Inside a turning column, four lines rise in a loose coil to a drive in the column's head. Their plugs must not feel the coil's pull or twist.

Datum: the column's axis, with z = 0 at the lower end of two M4 standoffs at x = ±24, y = 0. The piece hangs from these.

- Column bore: 82 mm.
- Motor socket: cut-out 13.5 by 13.5 mm at (-10.1, 21.8). Encoder socket: 13 by 7 mm at (10.1, 21.8). Both snap into a 1.5 mm edge, facing down.
- A vacuum tube and an earth lead pass at the axis, through a grommet for a 12 mm hole.
- A P-clip holds the bundle 62 mm below. Its tab lies against y = 35, facing the axis, with an M4 screw at x = 7.
- The coil winds up to 225 degrees either way.
- Clean room; 200 a year.

Sockets and clip lie in planes at right angles, so a single bend makes the piece: a level shelf for the sockets and a leg down to the clip. I laser-cut it from 1.5 mm stainless 304, the thickness that the sockets' locks need. It is tumbled, since lines run close to its edges, and passivated.

The shelf follows a 38 mm radius, which leaves 3 mm to the column's bore. It is cut off straight at y = -10, because nothing sits behind the standoffs. Between the two sockets there is a 7 mm web.

The leg is 24 mm wide and reaches 6 mm below the clip's screw. Pull and twist from the coil go through clip, leg and standoffs into the drive. The lines above the clip stay still against their plugs.

The model, in CadQuery:

```python
"""Column bracket. Carries the reach drive's sockets, and under them the clip that takes the pull and twist of the coiled lines.
The standoffs' lower end, z = 0 in the brief, lies at z = -123 here."""

import math
import cadquery as cq

PANEL_T = 1.5
HOUSING_H = 68
CAP_T = 5
CAP_Z = -HOUSING_H - CAP_T
READER_R = 24
GLANDS_AT = {"encoder": 65, "motor": 115}
HOUSINGS = {"Carriage": (26, 13.5), "Carriage signal": (25, 7), "Motor": (13.5, 13.5), "Encoder": (13, 7)}  # cut-outs for 2 x 4 and 2 x 2 ways at 6.2, and 2 x 8 and 2 x 4 at 3
HANGER_L, HANGER_R, HANGER_BACK, HANGER_LEG, HANGER_LEG_W = 50, 38, -10, 35, 24  # the bracket that hangs under the reach drive
CLIP_X = -4
CLIP_DROP = 62
CLIP_ARM = 11
GROMMET_HOLE = 12
THREAD = {2: (0.4, 1.6, 2.4, 3.8, 1.5), 2.5: (0.45, 2.05, 2.9, 4.5, 2), 3: (0.5, 2.5, 3.4, 5.5, 2.5), 4: (0.7, 3.3, 4.5, 7, 3),
          5: (0.8, 4.2, 5.5, 8.5, 4), 6: (1, 5, 6.6, 10, 5), 8: (1.25, 6.8, 9, 13, 6)}


def polar(r, angle):
    return r * math.cos(math.radians(angle)), r * math.sin(math.radians(angle))


def both(x, *rest):
    """A place and its mirror image across the middle."""
    return [(-x, *rest), (x, *rest)]


GLANDS, HANGERS = {use: polar(READER_R, a) for use, a in GLANDS_AT.items()}, both(READER_R, 0)
SHELF_Z = CAP_Z - HANGER_L
CLIP_Z = SHELF_Z - CLIP_DROP


def hanger_side():
    """The side view of the bent sheet, with an inside radius of PANEL_T."""
    t = PANEL_T
    back, front, foot = HANGER_LEG - 3 * t, HANGER_LEG + t, CLIP_Z - 6
    return (
        cq.Workplane("YZ")
        .moveTo(back, SHELF_Z)
        .lineTo(front - 2 * t, SHELF_Z)
        .tangentArcPoint((front, SHELF_Z - 2 * t), relative=False)
        .lineTo(front, foot)
        .lineTo(HANGER_LEG, foot)
        .lineTo(HANGER_LEG, SHELF_Z - 2 * t)
        .tangentArcPoint((HANGER_LEG - t, SHELF_Z - t), relative=False)
        .lineTo(back, SHELF_Z - t)
        .close()
    )


shelf_front = HANGER_LEG - 2 * PANEL_T
back_x = math.sqrt(HANGER_R**2 - HANGER_BACK**2)
front_x = math.sqrt(HANGER_R**2 - shelf_front**2)
shelf = (
    cq.Workplane("XY", origin=(0, 0, SHELF_Z))
    .moveTo(-back_x, HANGER_BACK)
    .lineTo(back_x, HANGER_BACK)
    .threePointArc((HANGER_R, 0), (front_x, shelf_front))
    .lineTo(-front_x, shelf_front)
    .threePointArc((-HANGER_R, 0), (-back_x, HANGER_BACK))
    .close()
    .extrude(-PANEL_T)
)

bracket = (
    hanger_side()
    .extrude(HANGER_LEG_W / 2, both=True)
    .union(shelf)
    .copyWorkplane(cq.Workplane("XY", origin=(0, 0, SHELF_Z)))
    .circle(GROMMET_HOLE / 2)  # for the vacuum tube and the bonding lead
    .cutBlind(-PANEL_T)
)
for use, spot in GLANDS.items():
    bracket = bracket.cut(
        cq.Workplane("XY", origin=(*spot, SHELF_Z))
        .rect(*HOUSINGS[use.title()])
        .extrude(-PANEL_T)
        .edges("|Z")
        .fillet(0.4)
    )

screw_r = THREAD[4][2] / 2
hanger_holes = cq.Workplane("XY", origin=(0, 0, SHELF_Z)).pushPoints(HANGERS).circle(screw_r).extrude(-PANEL_T)
clip_hole = (
    cq.Workplane("XZ", origin=(CLIP_X + CLIP_ARM, HANGER_LEG + PANEL_T, CLIP_Z))
    .circle(screw_r)
    .extrude(PANEL_T)
)

result = bracket.cut(hanger_holes).cut(clip_hole)
```
